The back of a robot cart's cabinet: it closes the frame, carries the mains box and lets warm air out.

- Datum: the middle of the cart at floor level, seen from inside.
- Cart width 940 mm; the panel fits between a plinth 160 mm and a deck 825 mm high.
- Posts 80 mm square stand centred 425.5 mm to each side, with M5 threads at 220, 493 and 766 mm. The welded frame varies by up to 3 mm in width.
- A flush mains box of 200 x 250 mm sits at (260, 605). Its flange takes four M5 screws at ±108, ±90 mm from its middle.
- An M6 earth stud is needed at (248, 330).
- At least 150 cm² of free air opening, high up.
- It must come off for service. 300 a year.

A sheet this large needs stiff edges, so both sides are bent inward by 24 mm. They also lap round the posts' edges. The material is 2 mm DC01, laser cut, bent twice and powder coated.

Outside it is 940 mm wide and reaches from 162 to 824 mm, just clear of plinth and deck. The returns leave 2.5 mm to each post, because the frame's width varies. For the same reason the six screw holes are slots, 10 x 6.5 mm.

The mains box goes through a window of 201 x 251 mm with four 5.5 mm holes round it, and its flange hides the edge. The earth stud has a 6.6 mm hole, masked when the panel is coated.

Beside the box, 570 to 670 mm up, are 24 slots of 100 x 8 mm. Together they open about 188 cm². Their 12 mm bridges keep the sheet firm.

The part in CadQuery (millimetres):

```python
"""Rear panel."""

import cadquery as cq

METRIC_CLEAR = {5: 5.5, 6: 6.6}
CART_WIDE, DECK_TOP, DECK_T = 940, 845, 20
CART_DEEP = 1100
PLINTH_TOP = 160
FRAME_TUBE = (80, 80, 5)
SKIN_T = 2
SKIN_RETURN = 24
RETURN_GAP = 2.5  # between a return and its post: the welded frame holds 3 on its width, and both are coated
POST_AT = (CART_WIDE / 2 - SKIN_T - RETURN_GAP - FRAME_TUBE[0] / 2, CART_DEEP / 2 - SKIN_T - FRAME_TUBE[0] / 2)
FRAME_TOP = DECK_TOP - DECK_T
SKIN_LOW, SKIN_HIGH = PLINTH_TOP + 2, FRAME_TOP - 1
SKIN_SCREWS_Z, SKIN_SLOT = (220, 493, 766), (10, 6.5)
BOX_AT, PANEL_EARTH_AT = (260, 605), (248, 330)  # switch box and earth stud: x and z on the rear panel
BOX = (200, 250, 100)
BOX_SCREWS = (108, 90)


def corners(x, y):
    return [(x, y), (-x, y), (-x, -y), (x, -y)]


# seen from inside the cart; y is the height over the floor
height = SKIN_HIGH - SKIN_LOW
inside = (
    cq.Workplane("XY", origin=(0, SKIN_LOW, SKIN_T))
    .box(CART_WIDE - 2 * SKIN_T, height, SKIN_RETURN - SKIN_T, centered=(True, False, False))
    .edges("|Y and <Z")
    .fillet(SKIN_T)
)
sheet = (
    cq.Workplane("XY", origin=(0, SKIN_LOW, 0))
    .box(CART_WIDE, height, SKIN_RETURN, centered=(True, False, False))
    .edges("|Y and <Z")
    .fillet(2 * SKIN_T)
    .cut(inside)
    .edges("|X and >Z")
    .fillet(2)
)

post_slots = (
    cq.Workplane("XY")
    .pushPoints([(side * POST_AT[0], z) for side in (1, -1) for z in SKIN_SCREWS_Z])
    .slot2D(*SKIN_SLOT)
    .extrude(SKIN_T)
)
box_opening = (
    cq.Workplane("XY")
    .center(*BOX_AT)
    .rect(BOX[0] + 1, BOX[1] + 1)
    .extrude(SKIN_T)
    .edges("|Z")
    .fillet(6)
)
box_screws = (
    cq.Workplane("XY")
    .center(*BOX_AT)
    .pushPoints(corners(*BOX_SCREWS))
    .circle(METRIC_CLEAR[5] / 2)
    .extrude(SKIN_T)
)
# masked when coated
earth = cq.Workplane("XY").center(*PANEL_EARTH_AT).circle(METRIC_CLEAR[6] / 2).extrude(SKIN_T)
vents = cq.Workplane("XY").center(-130, 620).rarray(130, 20, 4, 6).slot2D(100, 8).extrude(SKIN_T)

result = sheet.cut(post_slots).cut(box_opening).cut(box_screws).cut(earth).cut(vents)
```
